At each end of a wound stator tooth, 41 turns of 0.53 mm wire must turn round the iron without touching it. Radii count from the motor's axis, heights from the iron's end. The tooth is 4.6 mm wide from radius 19.9 to 24.8 mm, with a 1.3 mm hole at 25.6 mm. Toward the rotor its shoulders spread to a tip 7.5 mm wide at 19.3 mm. The coil lies between 20.1 and 24.6 mm and builds up 2.7 mm at its inner and 3.9 mm at its outer end. Film liners lap 2 mm past the iron along the tooth's flanks and shoulders. At the rear, a board 1.6 mm thick and 54.4 mm across rests at 6.8 mm and is located by 1.4 mm notches at radius 26.5 mm, 7.5° beside each tooth. The rotor needs everything inside radius 19 mm, the frame everything beyond 27.5 mm. The winding may reach 130 °C. With twelve teeth a motor, 720,000 pieces are used a year.

The piece is a small bobbin end: a saddle for the wire between two walls. Glass-filled PBT withstands the heat and moulds fast enough for 720,000 a year, and one shape serves both ends of the tooth, so one mould is enough.

The saddle is as wide as the tooth, 4.6 mm, so the liners lie flat along both. It is 2.5 mm high, with edges rounded by 0.6 mm for the wire.

The walls follow the coil's build-up. The inner one is 5.3 mm high for 2.5 + 2.7 = 5.2 mm of saddle and wire. The outer one is 6.8 mm for 6.4 mm, and carries the board clear of the turns. Its back is curved to radius 27.2 mm, inside the frame's limit.

A 1.2 mm peg, 2 mm long, enters the iron's hole. A stud of the same diameter on the outer wall fits the board's notch and is as high as the board is thick. The mould parts at the face on the iron.

CAD program (FreeCAD, mm):

```python
"""Tooth insulator. Carries the tooth on past the iron's end at z = 0, inside the liners; the coil lies between its two walls."""

import math
import FreeCAD as App
import Part
from FreeCAD import Vector

LEAD_IN = 0.3
STATOR_BORE = 38
YOKE_X = 24.8
TOOTH_W = 4.6
NECK_X = 19.9
TIP_X = 19.3
TIP_W = 7.5
PEG_X, PEG_D, PEG_H = 25.6, 1.2, 2
LINER_T = 0.19
LINER_LIP = 2.3
INSULATOR_T, INSULATOR_H, INSULATOR_R = 2.5, 6.8, 0.6
OUTER_WALL_D, OUTER_WALL_W, INNER_WALL_H, INNER_WALL_W = 54.4, 12.6, 5.3, 6.2
COIL_FROM = NECK_X + LINER_T
BOARD_T = 1.6
STUD_AT, STUD_ANGLE, STUD_D = 26.5, 7.5, 1.2  # on each insulator; they locate the board by the notches in its rim
MOULD_DRAFT = 0.6


def polar(r, angle):
    return r * math.cos(math.radians(angle)), r * math.sin(math.radians(angle))


LIP_X, LIP_Y = polar(LINER_LIP, math.degrees(math.atan2((TIP_W - TOOTH_W) / 2, TIP_X - NECK_X)))
SLOPE = math.tan(math.radians(MOULD_DRAFT))


def outer_wall_profile(z):
    """Outline of the outer wall at height z, its corners rounded by 0.4 at the foot."""
    r = 0.4 - z * SLOPE
    y = OUTER_WALL_W / 2 - 0.4
    rim = OUTER_WALL_D / 2 - 0.4
    x_in, x_out = YOKE_X + 0.4, math.sqrt(rim**2 - y**2)
    rim_angle = math.degrees(math.asin(y / rim))

    def on_arc(cx, cy, radius, angle):
        dx, dy = polar(radius, angle)
        return Vector(cx + dx, cy + dy, z)

    def arc(cx, cy, radius, start, end):
        points = [on_arc(cx, cy, radius, a) for a in (start, (start + end) / 2, end)]
        return Part.Arc(*points).toShape()

    return Part.Wire([
        Part.makeLine(Vector(x_in - r, -y, z), Vector(x_in - r, y, z)),
        arc(x_in, y, r, 180, 90),
        Part.makeLine(Vector(x_in, y + r, z), Vector(x_out, y + r, z)),
        arc(x_out, y, r, 90, rim_angle),
        arc(0, 0, rim + r, rim_angle, -rim_angle),
        arc(x_out, -y, r, -rim_angle, -90),
        Part.makeLine(Vector(x_out, -y - r, z), Vector(x_in, -y - r, z)),
        arc(x_in, -y, r, -90, -180),
    ])


def inner_wall_profile(z):
    """Outline of the inner wall at height z, before the bore is cut."""
    inset = z * SLOPE
    lean = LIP_Y / LIP_X
    shoulder_y = TOOTH_W / 2 - inset * math.hypot(1, lean)
    x, y = COIL_FROM - inset, INNER_WALL_W / 2 - inset
    half = [
        (x, shoulder_y + (x - NECK_X) * lean),
        (NECK_X + (y - shoulder_y) / lean, y),
        (STATOR_BORE / 2 - 1, y),
    ]
    points = [Vector(px, py, z) for px, py in half] + [Vector(px, -py, z) for px, py in half[::-1]]
    return Part.makePolygon(points + points[:1])


outer_wall = Part.makeLoft([outer_wall_profile(0), outer_wall_profile(INSULATOR_H)], True, True)

# inner wall, along the tooth's shoulders
inner_wall = Part.makeLoft([inner_wall_profile(0), inner_wall_profile(INNER_WALL_H)], True, True)
bore = Part.makeCone(STATOR_BORE / 2, STATOR_BORE / 2 + INNER_WALL_H * SLOPE, INNER_WALL_H)
bore = bore.rotated(Vector(0, 0, 0), Vector(0, 0, 1), 180)  # keeps the seam clear of the wall
inner_wall = inner_wall.cut(bore)

saddle = Part.makeBox(PEG_X - TIP_X, TOOTH_W, INSULATOR_T, Vector(TIP_X, -TOOTH_W / 2, 0))
saddle = saddle.makeFillet(INSULATOR_R, [
    e for e in saddle.Edges
    if e.CenterOfMass.z > INSULATOR_T - 1e-4 and abs(e.CenterOfMass.y) > TOOTH_W / 2 - 1e-4
])

peg = Part.makeCone(PEG_D / 2, PEG_D / 2 - PEG_H * SLOPE, PEG_H, Vector(PEG_X, 0, 0), Vector(0, 0, -1))

stud = Part.makeCylinder(STUD_D / 2, BOARD_T, Vector(*polar(STUD_AT, STUD_ANGLE), INSULATOR_H))
stud = stud.makeChamfer(LEAD_IN, [e for e in stud.Edges if e.CenterOfMass.z > INSULATOR_H + BOARD_T - 1e-4])

result = outer_wall.multiFuse([inner_wall, saddle, peg, stud]).removeSplitter()
Part.show(result)
```
